- Corner upright of a bolted 19-inch equipment rack; 16,000 a year, one kind for all four corners.
- Positions in mm: "in" from the rack's side, "back" from the mounting face, "up" from the floor; the roof end mirrors the floor end.
- Stands between beam flanges 2,125 apart, 2.5 thick, reaching 63.5 back. The beam's inside bend, radius 2.5, meets the mounting face.
- Beam, on the face: M10 screws from outside at in/up 32/19, 60/48; 6 mm pegs at 60/16, 14/46.
- Side brace, outer face 20 in: M10 threads at back/up 78/24.5, 78/66.5; 6 mm peg at 90/45.5; forward tab 2.5 × 10, 35.5 up. Screw heads, 5.5 high, stay within the side.
- Beam and brace are clamped to the post zinc on zinc, which bonds the members for earthing: joint faces, pegs, tabs and their holes carry no powder.
- Equipment: 44 units, EIA-310, centred; holes 67.45 in; face 75 wide at most; cage nuts grip 1.7–2.7.
- Load: 2.2 kN on the hole column, 103 N m at corners.

The brace's outer face is 20 mm in, so the post needs a wall there for it to lap. I step the side wall inward at 63 mm back and carry it on as a lip to 98. The lip's outside is then 17.5 in, and the 5.5 mm heads stay well inside the rack's side. Side wall and step end within the beam's 63.5 mm flange and stand on it; face and lip are cut back 3 mm, so the face clears the beam's bend.

Galvanised steel of 2.5 mm is nominally 2.66 with powder, just under the cage nuts' limit of 2.7. At the square holes the weight gives about 52 MPa and the corner moment 42, against a yield of 280.

At 34 km a year the strip is punched, cut and then roll-formed, with one section all along. Peg holes are 6.2 and the tab's slot is 10.2 high, for a close fit. Powder on both parts would take up 0.32, more than the 0.2 of play, so the joints are masked before coating. Holes of 14 take clinch nuts for the beam's screws. Both ends match, so one post fits every corner.

The part in FreeCAD (millimetres):

```python
"""Post. Origin: the outer corner at mid-height; the mounting face is y = 0. Alike at both ends, it fits every corner."""

import FreeCAD as App
import Part
from FreeCAD import Vector

WIDTH = 600
HEIGHT = 2130
T = 2.5  # sheet of all members
BEND_R = 2.5  # inside radius of all bends
CORNER_R = 3
U, UNITS = 44.45, 44
HOLE_PITCH = 15.875  # from the middle hole of a unit to the other two
HOLE_SPAN = 465.1
OPENING = 450.85  # 450 at least is left after the coat and the play of the pegs
SQUARE = 9.6  # for cage nuts that grip 1.7 to 2.7: the coat brings it within the standard's 9.5
POST_L = HEIGHT - 2 * T  # it stands on the bottom beam's flange, and the top beam's lies on it
FACE = (WIDTH - OPENING) / 2
SIDE, STEP, POST_DEPTH = 63, 17.5, 98
MOUNT_IN = (WIDTH - HOLE_SPAN) / 2
NOTCH, NOTCH_R = 3, 1.5  # face and lip are cut back: the post clears the beam's bend, and bears with side wall and step
FOOT_FROM, FOOT_TO = T + BEND_R + NOTCH_R, SIDE + BEND_R + NOTCH_R  # back
ACCESSORY_IN, ACCESSORY_PLACES, GROUP_EVERY = 23.5, 42, 7  # a square a unit; each seventh is three round holes
GROUP_MID_D, GROUP_END_D = 7, 5.5
BRACKET_IN, BRACKET_D, BRACKET_Z = 13, 5, (447.5, 511)  # either way from mid-height
BAYING_BACK, BAYING_D, BAYING_Z = 36, 10, (25, 610, 960)  # for bolting racks into a row
SCREW_HOLE = 11
NUT_HOLE = 14
BEAM_SCREWS = [(32, 19), (60, 48)]  # in, up
BEAM_PEGS = [(60, 16), (14, 46)]  # in, up
PEG_D = 6
PLAY = 0.2  # of pegs and tabs in the post
PEG_HOLE = PEG_D + PLAY
BRACE_H = 84
BRACE_BACK, BRACE_PITCH = 78, 42  # the two screws at each end
BRACE_GAP = 1  # over the beams' flanges
BRACE_UP = T + BRACE_GAP + BRACE_H / 2
BRACE_PEG_BACK = 90  # a peg in the post's lip
TAB_W = 10
TAB_UP = 35.5
TAB_SLOT_W, TAB_SLOT_IN = 5, 22  # wide enough for the tab to enter before the peg does


def both_ways(sizes):
    return [way * size for size in sizes for way in (-1, 1)]


def row(count, pitch):
    return [(i - (count - 1) / 2) * pitch for i in range(count)]


def both_ends(places):
    """(in, up) at the floor and at the roof, as (in, z) from mid-height."""
    return [(inward, z) for inward, up in places for z in both_ways([HEIGHT / 2 - up])]


MOUNT_Z = [z + dz for z in row(UNITS, U) for dz in (-HOLE_PITCH, 0, HOLE_PITCH)]
GROUP_Z = row(ACCESSORY_PLACES // GROUP_EVERY, GROUP_EVERY * U)
ACCESSORY_Z = [z + dz for z in GROUP_Z for dz in row(GROUP_EVERY, U) if dz]
BRACE_Z = both_ways([HEIGHT / 2 - BRACE_UP])
LIP_Z = [z + dz for z in BRACE_Z for dz in row(2, BRACE_PITCH)]
TAB_SLOTS = both_ends([(TAB_SLOT_IN, TAB_UP)])
FACE_HOLES = {  # diameter: (in, z)
    GROUP_MID_D: [(ACCESSORY_IN, z) for z in GROUP_Z],
    GROUP_END_D: [(ACCESSORY_IN, z + dz) for z in GROUP_Z for dz in row(2, U)],
    BRACKET_D: [(BRACKET_IN, z) for z in both_ways(BRACKET_Z)],
    PEG_HOLE: both_ends(BEAM_PEGS),
    NUT_HOLE: both_ends(BEAM_SCREWS),
}
LIP_HOLES = {  # diameter: (back, z)
    SCREW_HOLE: [(BRACE_BACK, z) for z in LIP_Z],
    PEG_HOLE: [(BRACE_PEG_BACK, z) for z in BRACE_Z],
}


def uprights_at(shape, *points):
    """The upright edges that stand on these points."""
    return [
        e
        for e in shape.Edges
        if any(abs(e.CenterOfMass.x - x) < 0.01 and abs(e.CenterOfMass.y - y) < 0.01 for x, y in points)
    ]


def notches(back, reach):
    """Cutters for both ends of the post, reaching either way from a line this far back."""
    cutters = []
    for z in both_ways([POST_L / 2]):
        box = Part.makeBox(FACE, 2 * reach, 2 * NOTCH, Vector(-FACE, back - reach, z - NOTCH))
        along_x = [e for e in box.Edges if abs(e.CenterOfMass.x + FACE / 2) < 0.01]
        cutters.append(box.makeFillet(NOTCH_R, along_x))
    return cutters


def face_cutter(width, height, inward, z):
    """A rectangular cutter through the mounting face, centred on (in, z)."""
    return Part.makeBox(width, T, height, Vector(-inward - width / 2, 0, z - height / 2))


section = [
    (-FACE, 0),
    (0, 0),
    (0, SIDE),
    (-STEP, SIDE),
    (-STEP, POST_DEPTH),
    (-STEP - T, POST_DEPTH),
    (-STEP - T, SIDE - T),
    (-T, SIDE - T),
    (-T, T),
    (-FACE, T),
]
outline = Part.makePolygon([Vector(x, y, -POST_L / 2) for x, y in section + section[:1]])
post = Part.Face(outline).extrude(Vector(0, 0, POST_L))

# outside of the bends
post = post.makeFillet(BEND_R + T, uprights_at(post, (0, 0), (0, SIDE), (-STEP - T, SIDE - T)))

# inside of the bends
post = post.makeFillet(BEND_R, uprights_at(post, (-T, T), (-T, SIDE - T), (-STEP, SIDE)))

# notches
post = post.cut(notches(0, FOOT_FROM) + notches(POST_DEPTH, POST_DEPTH - FOOT_TO))
corners = []
for e in post.Edges:
    c = e.CenterOfMass
    at_end = abs(abs(c.z) - (POST_L / 2 - NOTCH)) < 0.01
    if at_end and (abs(c.x + FACE) < 0.01 or abs(c.y - POST_DEPTH) < 0.01):
        corners.append(e)
post = post.makeFillet(CORNER_R, corners)

squares = [(MOUNT_IN, z) for z in MOUNT_Z] + [(ACCESSORY_IN, z) for z in ACCESSORY_Z]
holes = [face_cutter(SQUARE, SQUARE, inward, z) for inward, z in squares]
holes += [face_cutter(TAB_SLOT_W, TAB_W + PLAY, inward, z) for inward, z in TAB_SLOTS]
for d, places in FACE_HOLES.items():
    holes += [Part.makeCylinder(d / 2, T, Vector(-inward, 0, z), Vector(0, 1, 0)) for inward, z in places]

# side wall and lip
baying = [(BAYING_BACK, z) for z in both_ways(BAYING_Z)]
for d, places in [(BAYING_D, baying), *LIP_HOLES.items()]:
    holes += [Part.makeCylinder(d / 2, STEP + T, Vector(0, back, z), Vector(-1, 0, 0)) for back, z in places]

result = post.cut(holes)
Part.show(result)
```
